- Purpose: the moving plug that shuts a globe valve's port. It must be free to stop turning when it meets the seat, while the stem turns on.
- Datum: the pipe axis, heights along the stem, valve shut.
- Seat: a cone at 30° to the stem axis, 20 mm across at 7.5 mm and 21.15 mm at 8.5 mm. The pair is lapped together before the stem is fitted.
- Stem: flat-ended head, 11.8 mm across and 2 mm thick, end at 11.15 mm; its back slopes at 45° to an 8 mm shank. Above 15.6 mm the stem widens again.
- Travel: 10.5 mm up, ended by a stop on the stem. The bonnet's face is at 26 mm, with a 15 mm pocket.
- Chamber: 30.9 mm bore; leave 300 mm² or more round the disc.
- Loads: 3.3 kN down from the stem, 16 bar from below.
- Salty water to 90 °C; 20,000 pieces a year.

Turned 316 bar is ductile enough for a lip to be rolled over the stem's head, so no pin or clip can come loose in the stream. It does not reliably resist salty water at 90 °C: chlorides can pit it inside the socket even when the water is cool, and above about 60 °C they can crack the rolled lip. Before the disc is made for that water, the bar must change to nickel alloy C-276, which can be rolled too; the body, bonnet, stem and packing washer are also of 316 and need the same change.

The bevel matches the seat's 30° and runs from 19.6 to 22.8 mm. Its small end enters the port by 0.35 mm and centres the disc. In the chamber, 22.8 mm leaves a ring of about 340 mm².

The socket is 12 mm across, 0.1 mm clear of the head all round, with a 4 mm floor that takes the thrust. The lip is 1 mm thick and leans in at 45°, parallel to the back of the head, with 0.2 mm of end play. That lets the disc swivel but tilt only about 1.5° (0.2 mm of end play and 0.1 mm of side play, over 11.6 mm). The lip lifts only the disc, since the stem has its own stop.

A 17 mm boss above the bevel gives a hold for lapping. The lip is 14 mm outside and its top stays just below the bonnet's face when open.

The part in CadQuery (millimetres):

```python
"""Disc, heights from its underside, which is 7.15 mm above the pipe axis when shut.

As set: the lip is rolled in at 45 degrees over the stem's head.
"""

from math import cos, radians, tan
import cadquery as cq

SEAT_ANGLE = 30
DISC_TIP_D, DISC_CONE, DISC_LAND = 19.6, 2.8, 1.2
DISC_BOSS_D, DISC_SHOULDER, DISC_FLOOR = 17, 6, 4
LIP_T, LIP_REACH, SOCKET_D, SWIVEL_PLAY = 1, 1.5, 12, 0.1  # free to turn on the stem's head, too close to droop
HEAD_HIGH = 2
SEAT_SLOPE = tan(radians(SEAT_ANGLE))
DISC_D = DISC_TIP_D + 2 * DISC_CONE * SEAT_SLOPE


def turned(profile):
    """A solid of revolution from points (radius, height) about Z."""
    return cq.Workplane("XZ").polyline(profile).close().revolve(360, (0, 0, 0), (0, 1, 0))


def disc_with(lip):
    """The plug and its socket; lip: the points of the lip, from outside to inside."""
    socket, land = SOCKET_D / 2, DISC_CONE + DISC_LAND
    return turned([(0, 0), (DISC_TIP_D / 2, 0), (DISC_D / 2, DISC_CONE), (DISC_D / 2, land), (DISC_BOSS_D / 2, land),
                   (DISC_BOSS_D / 2, DISC_SHOULDER), (socket + LIP_T, DISC_SHOULDER), *lip, (socket, DISC_FLOOR), (0, DISC_FLOOR)])


socket, root, lean = SOCKET_D / 2, DISC_FLOOR + HEAD_HIGH + SWIVEL_PLAY, LIP_T * cos(radians(45))

result = disc_with([(socket + LIP_T, root + LIP_T * tan(radians(22.5))), (socket - LIP_REACH + lean, root + LIP_REACH + lean),
                    (socket - LIP_REACH, root + LIP_REACH), (socket, root)])
```
